Two half shells form a desk robot's forearm, and this is the half facing away from the body; one design serves both arms, 6,000 a year. Positions are from the elbow axis, which lies in the plane where the halves meet. The elbow servo is 28 long on that axis and 20 thick, and runs from 10 above it to 30 below. Each end face has a 12 mm boss, 2 high, and in this half an M2 thread 8 below the axis and 6.5 outward. The upper arm's cheeks face each other 33.8 apart and reach 15 round the axis; the forearm swings 80° both ways between them. Screws from the other half arrive at 38.8 below, 9.3 to either side. The hand's neck, 15 wide and 11 thick, enters at 47 below, and its 14.6 mm thick flange has its lower face at 45. The elbow can be blocked at 1.5 N m, and 50 g hangs 80 below it.

The elbow end is a half round of 16 mm radius with flanks 32 apart, so it turns between the cheeks with 0.9 mm a side. Only beyond the cheeks' reach does the forearm swell, to 38 wide at 29 below the axis.

It is an ABS injection moulding with a 1.8 mm wall. Because the axis lies in the parting plane, the servo's bosses rest in half-round notches of 12.1 mm in the rim, and a notched rib holds the case further down. One M2 screw goes through each flank into the servo. The heads are half sunk, which leaves 0.6 to the cheeks, and the screws tie the shell to the servo where the torque arises.

At the wrist a notch of 15.1 x 5.55 takes half of the hand's neck. The end wall catches the flange, so the hand needs no screw here. Two posts with spigots receive the other half's screws. The shape is the same front and back, and so fits either arm.

CAD program (build123d, mm):

```python
"""Forearm outer. X runs down the forearm from the elbow axis, Y along that axis, Z outward from the plane where the halves meet."""

import math
from bisect import bisect
from functools import cache
from itertools import accumulate
from build123d import *

WALL = 1.8
RIB = 1.2
DRAFT = 1.2  # degrees, on skins
RIB_DRAFT = 0.55  # degrees, on ribs, posts and pockets
GAP = 0.9  # between shells that move on each other
FIT = 0.05  # a side, round what a moulding holds
FOREARM = 47
SERVO_TAIL = 30
SERVO_HALF_W = 10
SERVO_FACE = 14
SERVO_BOSS_D = 12
SOCKET_Y = 4.4
CRADLE_X = 17.5  # the notched rib that clocks the case
SERVO_HOLES = [(8, 6.5), (8, -6.5)]
CASE_SEAT = 15.7
CASE_HEAD_D = 4
M2_CLEAR = 2.2
BARREL = 16  # half the width of a link over its servo
CHEEK = BARREL + GAP  # the inner face of a fork
PILOT_D, CLEAR_D, WELL_D, POST_D, SPIGOT_D, SPIGOT = 1.7, 2.4, 4.7, 4.6, 4, 1
PILOT_REACH = 17.5  # as far as a core pin may stand
WELL_SEAT = 2.6  # from where two bosses meet to the screw's head
TIE = 7  # how far a boss may reach to the side wall that it is joined to
CABLE_D, CABLE_W, CABLE_PINCH = 1.5, 4.5, 0.2  # flat, three cores of 22 AWG
CABLE_GRIP, CABLE_WAY = CABLE_D - CABLE_PINCH, CABLE_W + 0.2
FOREARM_ROWS = [(-16, -BARREL, BARREL, 16, 5.5, 5.5, 6), (0, -BARREL, BARREL, 16, 5.5, 5.5, 6), (12, -BARREL, BARREL, 15.4, 5.5, 5.5, 6), (20, -BARREL, BARREL, 17, 6, 6, 7), (29, -19, 19, 20, 12, 12, 12), (36.5, -17.4, 17.4, 16.6, 11, 11, 11), (43, -14, 14, 11.9, 8, 8, 8), (FOREARM, -13.2, 13.2, 11, 7.5, 7.5, 7.5)]
FOREARM_ENDS = (5.5, 5.5, 16), (2.2, 2.2, 2.2)
FOREARM_SCREWS, FOREARM_CABLE_X = [(38.8, 9.3), (38.8, -9.3)], 32.2
WRIST_W = 11
HAND_PART = 7.5  # half the width of the hand's neck


def tan(degrees):
    return math.tan(math.radians(degrees))


def through(rows):
    """The curve through rows (x, values ...) that never overshoots them."""
    xs = [r[0] for r in rows]
    rates = [[(v - u) / (b[0] - a[0]) for u, v in zip(a[1:], b[1:])] for a, b in zip(rows, rows[1:])]
    slopes = [rates[0], *([2 * p * q / (p + q) if p * q > 0 else 0 for p, q in zip(a, b)] for a, b in zip(rates, rates[1:])), rates[-1]]

    def at(x):
        k = min(max(bisect(xs, x) - 1, 0), len(rows) - 2)
        h = xs[k + 1] - xs[k]
        t = min(max((x - xs[k]) / h, 0), 1)
        return [(1 + 2 * t) * (1 - t) ** 2 * a + t * (1 - t) ** 2 * h * p + t * t * (3 - 2 * t) * b + t * t * (t - 1) * h * q
                for a, b, p, q in zip(rows[k][1:], rows[k + 1][1:], slopes[k], slopes[k + 1])]

    return at


def stations(rows, ends, wall=0.0):
    """Evenly spaced sections (x, y0, y1, height, three corner sizes, lean along x) of a body inset by wall, its ends rounded."""
    at, first, last = through(rows), rows[0][0] + wall, rows[-1][0] - wall
    ball = [(wall * math.sin(k * math.pi / 16), wall * math.cos(k * math.pi / 16)) for k in range(-6, 7)]
    fine = []
    for k in range(241):
        x = first + (last - first) * (1 - math.cos(k * math.pi / 240)) / 2
        near = [(at(x + dx), dy) for dx, dy in ball]
        sizes = [min(way * r[i] - dy for r, dy in near) for i, way in enumerate((-1, 1, 1))]
        corners, lean = [max(r - wall, 0.5) for r in at(x)[3:]], 0
        for way, depth, radii in ((1, x - first, ends[0]), (-1, last - x, ends[1])):
            for i, r in enumerate(max(r - wall, 0.5) for r in radii):
                left = math.sqrt(r * r - max(r - depth - 0.07, 0) ** 2)
                sizes[i] -= r - left
                share = min(corners[i] / r, 1)
                corners[i] += (left / r - 1) * r * share ** 3 if share < 1 else left - r
            lean += way * max(1 - depth / max(*radii, 6), 0)
        across = (1 + ((corners[0] + corners[1]) / (0.92 * (sizes[0] + sizes[1]))) ** 8) ** (-1 / 8)
        rise = (1 + (corners[2] / (0.9 * sizes[2])) ** 8) ** (-1 / 8)
        fine.append((x, -sizes[0], sizes[1], sizes[2], corners[0] * across, corners[1] * across, corners[2] * rise, lean))
    run = [0, *accumulate(math.hypot(b[0] - a[0], max(abs(v - u) for u, v in zip(a[1:4], b[1:4]))) for a, b in zip(fine, fine[1:]))]
    count, along = min(max(round(run[-1] / 2.6), 20), 44), through([(s, *f) for s, f in zip(run, fine)])
    return [along(run[-1] * k / count) for k in range(count + 1)]


def body(rows, ends, wall=0.0, line=None):
    """A drafted half body on z = 0, lofted through rows; with wall, the room inside it, open below. It follows line if one is given."""
    sections, floor, slope = [], -1.0 if wall > 0 else 0.0, tan(DRAFT)
    path = line and Edge.make_spline(line)
    for x, y0, y1, h, r0, r1, rise, lean in stations(rows, ends, wall):
        sides = [[(y + way * (inset + slope * z), z) for inset, z in ((0, floor - 1), (0, h - rise), (0, h - 0.57 * rise), (0.57 * r, h), (r, h))]
                 for y, way, r in ((y0, 1, r0 - slope * h), (y1, -1, r1 - slope * h))]
        centre, ahead = (path @ (x / path.length), path % (x / path.length)) if line else (Vector(x, 0), Vector(1, 0))
        points = [centre + ahead * (lean * slope * z) + Vector(-ahead.Y * y, ahead.X * y, z) for y, z in sides[0] + sides[1][::-1]]
        arch = Edge.make_bspline(points, [0, 0, 0, *range(8), 7, 7, 7], 3)
        sections.append(Wire([arch, Edge.make_line(points[-1], points[0])]))
    return Solid.make_loft(sections).cut(Solid.make_box(800, 800, 5, Plane((-400, -400, floor - 5)))).solid()


def outline(points, grow=0.0, z=0.0):
    """The closed outline through corners (x, y, radius), moved outward by grow."""
    corners = [Vector(p[0], p[1], z) for p in points]
    turn = math.copysign(1, sum(a.X * b.Y - a.Y * b.X for a, b in zip(corners, corners[1:] + corners[:1])))
    edges, ends = [], []
    for k, corner in enumerate(corners):
        a, b = (corner - corners[k - 1]).normalized(), (corners[(k + 1) % len(corners)] - corner).normalized()
        bend = math.atan2(a.cross(b).Z, a.dot(b))
        corner += Vector(a.Y + b.Y, -a.X - b.X) * (turn * grow / (1 + a.dot(b)))
        r = points[k][2] and max(points[k][2] + grow * turn * math.copysign(1, bend), 0.2)
        reach = r * abs(math.tan(bend / 2))
        ends.append((corner - a * reach, corner + (b - a).normalized() * (r / math.cos(bend / 2) - r), corner + b * reach))
    for k, (start, middle, end) in enumerate(ends):
        if (start - ends[k - 1][2]).length > 1e-6:
            edges.append(Edge.make_line(ends[k - 1][2], start))
        if points[k][2]:
            edges.append(Edge.make_three_point_arc(start, middle, end))
    return Wire(edges)


def prism(points, z0, z1, grow=0.0, draft=RIB_DRAFT):
    """An outline, true at z0, drawn to z1; with a positive draft it narrows toward +z."""
    block = Solid.extrude(Face(outline(points, grow, z0)), (0, 0, z1 - z0))
    sides = [f for f in block.faces() if abs(f.normal_at().Z) < 0.5]
    return block.draft(sides, Plane.XY.offset(z0), draft) if draft else block


def rect(x0, y0, x1, y1, r=0.0):
    return [(x0, y0, r), (x1, y0, r), (x1, y1, r), (x0, y1, r)]


def moved(points, x=0.0, y=0.0, angle=0.0):
    """Corners turned by angle about the origin, then shifted."""
    c, s = math.cos(math.radians(angle)), math.sin(math.radians(angle))
    return [(x + p[0] * c - p[1] * s, y + p[0] * s + p[1] * c, *p[2:]) for p in points]


def peg(x, y, d, z0, z1, draft=RIB_DRAFT):
    """A round of diameter d at z0, drawn to z1; with a positive draft it narrows toward +z."""
    low, high = sorted([(z0, d / 2), (z1, d / 2 - (z1 - z0) * tan(draft))])
    base = Plane((x, y, low[0]), x_dir=(0.6, 0.8, 0), z_dir=(0, 0, 1))
    return Solid.make_cone(low[1], high[1], high[0] - low[0], base) if draft else Solid.make_cylinder(d / 2, high[0] - low[0], base)


def lying(d, x, y, angle, start, end):
    """A round whose axis lies in z = 0, through (x, y) at angle to X, from start to end along it."""
    way = Vector(1, 0).rotate(Axis.Z, angle)
    return Solid.make_cylinder(d / 2, end - start, Plane(Vector(x, y) + way * start, x_dir=(0, 0, -1), z_dir=way))


def turned(profile):
    """The solid of a profile (r, z) about z."""
    return Solid.revolve(Face(Wire.make_polygon([(r, 0, z) for r, z in profile])), 360, Axis.Z)


def cut(*tools):
    add(tools, mode=Mode.SUBTRACT, clean=False)


def join(*shapes):
    add(shapes, clean=False)


@cache
def forearm_form(wall=0.0):
    return body(FOREARM_ROWS, FOREARM_ENDS, wall)


def boss(x, y, d, meet, toward, corner):
    """A boss from the shell's wall down to meet: free, or joined to the side wall toward that angle, or filling the corner to its left as well."""
    if toward is None:
        return peg(x, y, d, meet or -2, 60, -RIB_DRAFT)
    r = d / 2
    shape = [(-r, -r, r), (TIE, -r, 0), (TIE, TIE, 0), (-r, TIE, 0)] if corner else [(-r, -r, r), (TIE, -r, 0), (TIE, r, 0), (-r, r, r)]
    return prism(moved(shape, x, y, toward), meet or -2, 60, 0, -RIB_DRAFT)


def post(x, y, meet=0.0, toward=None, corner=False):
    """The boss for a screw's thread."""
    return boss(x, y, POST_D, meet, toward, corner)


def spigot(x, y, meet=0.0):
    return peg(x, y, SPIGOT_D, meet + 0.5, meet - SPIGOT, -3)


def pilot(x, y, top, meet=0.0):
    return peg(x, y, PILOT_D + 0.1, meet - 2, top)


def cored(room, x, y, meet=0.0):
    """The pilot that cores a post up to the ceiling of the room, or as far as a pin may stand."""
    ceiling = max(p.Z for p, _ in room.find_intersection_points(Axis((x, y, 0), (0, 0, 1))))
    return pilot(x, y, min(ceiling - 0.7, meet + PILOT_REACH), meet)


def well(x, y, meet=0.0, toward=None, corner=False):
    """The boss for a screw's head."""
    return boss(x, y, WELL_D + 2 * RIB, meet, toward, corner)


def well_holes(x, y, meet=0.0):
    """The counterbore for the spigot, the clear hole, and the well that the driver goes down."""
    mouth, r = SPIGOT_D / 2 + FIT, WELL_D / 2
    return Pos(x, y, meet) * turned([(0, -1), (mouth + 0.1, -1), (mouth, SPIGOT + 0.1), (CLEAR_D / 2, SPIGOT + 0.1), (CLEAR_D / 2, WELL_SEAT), (r, WELL_SEAT), (r + 70 * tan(RIB_DRAFT), 70), (0, 70)])


def cradle(x, y, angle, reach, half=SERVO_HALF_W, top=SERVO_FACE):
    """A rib across the servo whose axis is at (x, y), notched for its case; reach is (right, left) of the case's middle."""
    rib = prism(moved(rect(CRADLE_X - RIB / 2, -reach[0], CRADLE_X + RIB / 2, reach[1]), x, y, angle), -2, 45, 0, -RIB_DRAFT)
    notch = prism(moved(rect(0, -half - FIT, SERVO_TAIL, half + FIT), x, y, angle), min(top, SERVO_FACE), -3)
    return rib.cut(notch if top <= SERVO_FACE else prism(moved(rect(0, -half - FIT, SERVO_TAIL, half + FIT), x, y, angle), -3, 50, 0.15))


def case_hole(top=CHEEK):
    """The hole for a screw into the servo's face, with its spot face."""
    r, spot = M2_CLEAR / 2, CASE_HEAD_D / 2 + 0.15
    return turned([(0, SERVO_FACE - 0.5), (r, SERVO_FACE - 0.5), (r, CASE_SEAT), (spot, CASE_SEAT), (spot, top), (0, top)])


def forearm_notches(inner):
    """The notches in the rim for the servo's bosses, the hand's neck and the lead."""
    wrist = prism(rect(FOREARM - 3, -HAND_PART - FIT, FOREARM + 2, HAND_PART + FIT), WRIST_W / 2 + FIT, -1)
    cable = prism(rect(FOREARM_CABLE_X - CABLE_GRIP / 2, SERVO_FACE + 0.5, FOREARM_CABLE_X + CABLE_GRIP / 2, 25), SOCKET_Y + CABLE_WAY / 2, -1)
    return [lying(SERVO_BOSS_D + 2 * FIT, 0, 0, 90, -20, 20), wrist, *[cable] * inner]


def forearm_case_hole(side):
    """Each half is screwed to both faces of the servo, which ties the halves together at the elbow"""
    x, z = SERVO_HOLES[0]
    return Pos(x, 0, z) * Rot(-90 * side, 0, 0) * case_hole(25)


@cache
def forearm_half(inner):
    with BuildPart() as room:
        join(forearm_form(WALL))
        cut(cradle(0, 0, 0, (25, 25), SERVO_FACE, SERVO_HALF_W), *[(well if inner else post)(*p, toward=a) for p, a in zip(FOREARM_SCREWS, (62, -62))])
    with BuildPart() as part:
        join(forearm_form())
        cut(room.part)
        cut(*forearm_notches(inner), forearm_case_hole(1), forearm_case_hole(-1))
        if inner:
            cut(*[well_holes(*p) for p in FOREARM_SCREWS])
        else:
            join(*[spigot(*p) for p in FOREARM_SCREWS])
            cut(*[cored(forearm_form(WALL), *p) for p in FOREARM_SCREWS])
    return part.part


result = forearm_half(False)
```
